- Closes a hand hole in the side of a robot's turret, behind which the cable harness runs. Fitters take it off for service.
- Hand hole: 42 mm wide and 40 mm high, in a flat, upright face of painted cast iron. Its centre is the datum.
- Threads in that face: four M5, at ±29 mm across and ±27 mm up and down.
- Free flat face round the datum: 38 mm to either side, 36 mm up, 40 mm down.
- Must keep out dust, paint mist and weld spatter, and stand a push of 100 N by hand.
- Number needed: 4,000 a year.

A flat plate does this job, so I laser-cut it from 2 mm DC01 sheet, tumble the edges for the fitter's hands and paint it. Steel shrugs off spatter that would mark a plastic lid.

At 70 × 66 mm it leaves 6 mm from each hole's centre to the edge, and overlaps the hand hole by 14 mm at the sides and 13 mm above and below. That is a broad land for liquid gasket, which also takes up the unevenness of the painted face. Corners are rounded to 5 mm.

The 5.5 mm holes give M5 button-head screws some play against the tapped pattern. A 100 N push at the middle bends the plate about 0.01 mm (0.127 × F × a² / (E × t³), with a = 42 mm), so the seal stays shut.

The part in OpenSCAD (millimetres):

```openscad
// Pocket lid.

$fn = 96;

CLEAR_M5 = 5.5;
POCKET_LID = [70, 66];
POCKET_LID_R = 5;
POCKET_LID_HOLES = [58, 54];
SHEET_T = 2;
eps = 0.01;

module corners(size) {
    for (a = [-1, 1], b = [-1, 1])
        translate([a * size[0] / 2, b * size[1] / 2])
            children();
}

module oblong(size, r) {
    offset(r = r)
        square([size[0] - 2 * r, size[1] - 2 * r], center = true);
}

// A blank: its outline, less round holes.
module pocket_lid_blank() {
    difference() {
        oblong(POCKET_LID, POCKET_LID_R);
        corners(POCKET_LID_HOLES)
            circle(d = CLEAR_M5);
    }
}

linear_extrude(height = SHEET_T)
    pocket_lid_blank();
```
